Glued magnets surround a generator's steel rotor core, 166 mm across, and bring it to 180 mm; one of these parts at each end must stop them creeping out endwise. The core's end faces offer four M5 threads on 150 mm, and four 24 mm air holes on 104 mm that must stay open, while the stator's bore round the rotor is 186 mm. The rotor, about 27 kg, is balanced for 1,500 r/min by removing metal from these parts, and may reach 3,750 r/min; 200 are needed a year.

Steel here would short-circuit the magnets' field at their ends, so I use aluminium. A flat ring does the whole job, and laser cutting it from 4.76 mm sheet needs no tool.

The outside is 180 mm. That covers the magnets' full thickness and leaves 3 mm to the stator all round. The 134 mm bore stays 3 mm outside the air holes. Four 5.5 mm holes take the M5 screws.

The 23 mm wide band between bore and rim is also the balancing stock. A 10 mm hole drilled through it removes 1 g at about 75 mm radius, or 75 g mm. Grade G2.5 allows a 27 kg rotor about 430 g mm at 1,500 r/min, so a few holes make a useful correction. At runaway the ring's own hoop stress is only about 3 MPa.

The part in OpenSCAD (millimetres):

```openscad
// End ring.

$fn = 96;

PLATE_5 = 4.76;
ROTOR_D = 166;
END_RING_BORE = 134;
END_RING_CIRCLE = 150;
END_RING_SCREWS = 4;
MAGNET_T = 7;
CLEAR_5 = 5.5;
eps = 0.01;

module annulus(d, bore) {
    difference() {
        circle(d = d, $fn = 360);
        circle(d = bore, $fn = 360);
    }
}

// Places evenly round the shaft.
module circle_of(count, d) {
    for (k = [0 : count - 1])
        rotate([0, 0, 360 / count * k])
            translate([d / 2, 0, 0])
                children();
}

difference() {
    linear_extrude(PLATE_5)
        annulus(ROTOR_D + 2 * MAGNET_T, END_RING_BORE);
    circle_of(END_RING_SCREWS, END_RING_CIRCLE)
        translate([0, 0, -eps])
            cylinder(d = CLEAR_5, h = PLATE_5 + 2 * eps);
}
```
